This lid closes a gear case and carries the gearbox that drives it. Datum: the spindle's axis, seen from the gears with x to the right and y up.

- Case: a 184 mm opening round the axis, joined by one of 54 mm at (88, −66). Five M8 threads: at 103.5 mm radius and 30, 135, 210 and 285°, and at (122, −18). Two 8 mm dowels at that radius, 15 and 255°.
- Gearbox at (88, −66): pilot 68 x 5 mm, four M6 threads on 80 mm, at 45, 135, 225 and 315°. Its 48 mm pinion starts 12 mm from the gearbox's face and must line up with a bearing in the case. Peak torque 188 N m.
- Six screws in the case, on a 202 mm circle at 0, 60, 120, 180, 240 and 270°, are tightened with a 6 mm key while the lid is on.
- An M12 x 1 switch reads the wheel at 68 mm radius, 215°.
- Floor 116 mm below. Grease inside. 40 a year.

The lid has to place the gearbox, so it is 12.7 mm plate rather than sheet. That gives a 5.5 mm deep seat for the 5 mm pilot and a full thread for the switch. The outline and most holes are cut by laser. The pilot seat and the two 8.02 mm dowel holes need accuracy, and they are cut in one set-up. Both faces count too, since a wedge between them would tilt the gearbox: the blank is 15 mm plate, milled on both sides to 12.7 mm, flat and parallel within 0.05 mm. So the pinion lines up with its far bearing.

The pinion starts 12 mm from the gearbox, 0.7 mm inside the plate, so a 54 mm hole clears its teeth. The gearbox's M6 screws go in from the gear side. Their heads are sunk 7 mm, since the case's face and the gear wheel lie close over them.

Six 9 mm holes let the key reach the screws behind. A 6 mm hole above the axis lets the case breathe. The lower edge stops 2 mm above the floor. S235 is ample here, and blackening protects it as long as it is kept oiled.

CAD program (CadQuery, mm):

```python
"""Gear plate. The gear case's lid. Two dowels hold the gearbox in line with the pinion's far bearing; a key reaches the case's six screws through it."""

import math
import cadquery as cq

T13 = 12.7
T19 = 19.05
CLEAR = {4: 4.5, 5: 5.5, 6: 6.6, 8: 9, 10: 11, 16: 17.5}
COUNTERBORE = {6: (11, 7), 8: (15, 9)}  # diameter, depth
EDGE = 0.6  # lead-in chamfer of the pilot seat
SLIDE_STRIP_T = 9
SEAT_CUT = 0.7
BLOCK_H = 36
SHELF_Z = 303
SLIDE_RAIL_Z = SHELF_Z + T19 + SLIDE_STRIP_T
AXIS_Z = 495
SOLE_Z = SLIDE_RAIL_Z + BLOCK_H - SEAT_CUT
FLOOR_V = SOLE_Z + T13 - AXIS_Z
REAR_PCD = 202
CASE_R, CASE_TOP, CASE_ARC, CASE_SIDE, CASE_FOOT = 115, 106, (25, 210), [(134, -10), (134, -84)], (125, -70)
PINION_ROOM_D = 54
CHOCK_T = 2
FOOT_V = FLOOR_V + CHOCK_T
MODULE = 2
WHEEL_TEETH = 88
PINION_TEETH = 22
MARK_R = 68
MESH_ANGLE = math.degrees(math.atan2(-3, 4))
PINION_AT = tuple(MODULE * (WHEEL_TEETH + PINION_TEETH) / 2 * f(math.radians(MESH_ANGLE)) for f in (math.cos, math.sin))
PLATE_R, PILOT_SEAT, BREATHER, BREATHER_D, PLATE_KEY_D = 103.5, 5.5, (0, 70), 6, 9
SWITCH_ANGLE = 215
GEARBOX_PILOT_D = 68
GEARBOX_PCD = 80


def polar(r, angle):
    return r * math.cos(math.radians(angle)), r * math.sin(math.radians(angle))


def bolt_circle(d, count, start=0, centre=(0, 0)):
    return [tuple(c + p for c, p in zip(centre, polar(d / 2, start + 360 * k / count))) for k in range(count)]


def bored(d, depth, centre, edge=EDGE):
    """A flat-bottomed seat with a lead-in."""
    return (
        cq.Workplane("XZ", origin=(*centre, 0))
        .polyline([(0, 0), (d / 2 + edge, 0), (d / 2, edge), (d / 2, depth), (0, depth)])
        .close()
        .revolve(360, (0, 0), (0, 1))
    )


QUILL_SCREWS = bolt_circle(REAR_PCD, 6)[:-1] + [polar(REAR_PCD / 2, 270)]  # the case's six screws behind the lid; the last is at 270 degrees, not 300
DOWEL_D = 8
DOWEL_FIT = 0.02
GEARBOX_SCREWS = bolt_circle(GEARBOX_PCD, 4, 45, PINION_AT)
SWITCH_AT = polar(MARK_R, SWITCH_ANGLE)
PLATE_SCREWS, PLATE_DOWELS = [polar(PLATE_R, a) for a in (30, 135, 210, 285)] + [(122, -18)], [polar(PLATE_R, a) for a in (15, 255)]


def case_outline(bottom):
    """Gear case and lid alike: round the wheel, out round the gearbox, and down to a foot; a vise grips them by foot and flat top."""
    start, end = CASE_ARC
    flat = math.degrees(math.asin(CASE_TOP / CASE_R))
    return (
        cq.Workplane("XY")
        .moveTo(*polar(CASE_R, start))
        .threePointArc(polar(CASE_R, (start + flat) / 2), polar(CASE_R, flat))
        .lineTo(*polar(CASE_R, 180 - flat))
        .threePointArc(polar(CASE_R, (180 - flat + end) / 2), polar(CASE_R, end))
        .polyline([(u, bottom) for u in CASE_FOOT[::-1]] + CASE_SIDE[::-1], includeCurrent=True)
        .close()
    )


plate = (
    case_outline(FOOT_V)
    .extrude(T13)
    .cut(bored(GEARBOX_PILOT_D, PILOT_SEAT, PINION_AT))
    .faces(">Z")
    .workplane(origin=(0, 0, 0))
    .pushPoints([PINION_AT])
    .hole(PINION_ROOM_D)
    .faces(">Z")
    .workplane(origin=(0, 0, 0))
    .pushPoints(GEARBOX_SCREWS)
    .cboreHole(CLEAR[6], *COUNTERBORE[6])
)
for d, places in (
    (CLEAR[8], PLATE_SCREWS),
    (DOWEL_D + DOWEL_FIT, PLATE_DOWELS),
    (BREATHER_D, [BREATHER]),
    (PLATE_KEY_D, QUILL_SCREWS),
    (12, [SWITCH_AT]),  # M12 x 1
):
    plate = plate.faces(">Z").workplane(origin=(0, 0, 0)).pushPoints(places).hole(d)

result = plate
```
